This servo gear has to turn around a fixed tower that stands up inside it, and it passes 0.17 N m at stall to a small steel pinion above the tower. From the underside of its teeth at height 0, the tower is 7 mm across and 0.45 mm off the gear's axis up to 1.1, then a concentric 4.2 mm post up to 3.0; the pinion's 12-tooth end (module 0.3, shift +0.4, teeth 0.02 mm thin for backlash, cut down to 3.8 mm) runs from 3.0 to 4.9, and another gear turns at 5.2. A 12-tooth, module 0.3 pinion, shifted +0.4, drives it at 9 mm centres up to 1.6, where a 6.3 mm pinion on that same axis begins, and 100,000 gears are needed a year.

The driving mesh is low and the driven pinion high, with a tower between, so the wheel takes the shape of a hat. The teeth form the brim, a hollow hub clears the tower, and the crown holds the pinion.

The centres give 48 teeth. They carry 24 N over a 1.3 mm face, about 200 MPa at the root, which brass bears, and brass runs well against a steel pinion. It is turned from bar in two holdings, broached and hobbed.

The hollow is 8.5 mm across and clears the offset tower by 0.3 mm. Outside, the hub is 10.8 mm, which leaves a wall of 1.15 mm and 0.4 mm to the larger pinion; teeth carried on up the hub would run into it.

The crown is 1.8 mm thick. Its toothed hole is 0.02 mm tight on the tips and flanks of the pinion's end, since brass gives a little.

The model, in CadQuery:

```python
"""Wheel B."""

import math
import cadquery as cq

LEAD_IN = 0.3
STAGE_2 = (0.3, 12, 48)  # module, pinion teeth, wheel teeth: the mesh that drives this wheel
STAGE_3 = (0.3, 12, 48)  # the same for the pinion in the crown and the gear that it drives
PRESSURE_ANGLE, SHIFT, BACKLASH = 20, 0.4, 0.02  # pinions are shifted out, wheels in
B_FACE = 1.3
B_HUB_D = 10.8
B_HOLLOW_D = 8.5
B_HEIGHT = 4.9
B_ROOF = 1.8
B_STUB_D = 3.8
STUB_PRESS = 0.02
SOCKET_CLEAR = 0.35  # in modules: the teeth of a socket stop short of the stub's hobbed root fillets


def tip_diameter(module, teeth, shift):
    return module * (teeth + 2 + 2 * shift)


def root_diameter(module, teeth, shift):
    return module * (teeth - 2.5 + 2 * shift)


def tooth_outline(module, teeth, shift, tip_d=None, root_d=None, thinner=0):
    """Involute teeth, the first on +X; tip_d tops them, root_d raises their roots, and thinner takes a press fit off their flanks."""
    alpha = math.radians(PRESSURE_ANGLE)
    base = module * teeth * math.cos(alpha) / 2
    tip = (tip_d or tip_diameter(module, teeth, shift)) / 2
    root = (root_d or root_diameter(module, teeth, shift)) / 2
    foot = max(base, root)
    thickness = module * (math.pi / 2 + 2 * shift * math.tan(alpha)) - BACKLASH - thinner

    def polar(radius, turn):
        return radius * math.cos(turn), radius * math.sin(turn)

    def flank(radius, middle, side):
        roll = math.acos(min(base / radius, 1))
        turn = middle + side * (thickness / (module * teeth) + math.tan(alpha) - alpha - math.tan(roll) + roll)
        return polar(radius, turn)

    pitch = 2 * math.pi / teeth
    outline = cq.Workplane("XY").moveTo(*flank(root, 0, -1))
    for middle in (k * pitch for k in range(teeth)):
        if root < foot:
            outline = outline.lineTo(*flank(foot, middle, -1))
        outline = (
            outline
            .threePointArc(flank((foot + tip) / 2, middle, -1), flank(tip, middle, -1))
            .threePointArc(polar(tip, middle), flank(tip, middle, 1))
            .threePointArc(flank((foot + tip) / 2, middle, 1), flank(foot, middle, 1))
        )
        if root < foot:
            outline = outline.lineTo(*flank(root, middle, 1))
        outline = outline.threePointArc(polar(root, middle + pitch / 2), flank(root, middle + pitch, -1))
    return outline.close()


def socket_bore(stage):
    return root_diameter(stage[0], stage[1], SHIFT) + 2 * SOCKET_CLEAR * stage[0]


def socket_outline(stage, stub_d):
    """The toothed hole in a wheel that the stub of its pinion is pressed into."""
    return tooth_outline(stage[0], stage[1], SHIFT, stub_d - STUB_PRESS, socket_bore(stage), STUB_PRESS)


def turned(*corners):
    """A solid turned about Z from the (diameter, height) corners of its half section."""
    return cq.Workplane("XZ").polyline([(d / 2, z) for d, z in corners]).close().revolve(360, (0, 0), (0, 1))


def pocket(d, mouth, floor, lead_in=LEAD_IN):
    """A round pocket with a chamfered mouth."""
    return turned((0, mouth), (d + 2 * lead_in, mouth), (d, mouth + math.copysign(lead_in, floor - mouth)), (d, floor), (0, floor))


def make_wheel_b():
    hub = cq.Workplane("XY").circle(B_HUB_D / 2).extrude(B_HEIGHT).faces(">Z").edges().chamfer(LEAD_IN)
    return (  # hollow, to cover the fixed tower
        tooth_outline(STAGE_2[0], STAGE_2[2], -SHIFT)
        .extrude(B_FACE)
        .union(hub)
        .cut(pocket(B_HOLLOW_D, 0, B_HEIGHT - B_ROOF))
        .cut(socket_outline(STAGE_3, B_STUB_D).extrude(B_HEIGHT))
    )


result = make_wheel_b()
```
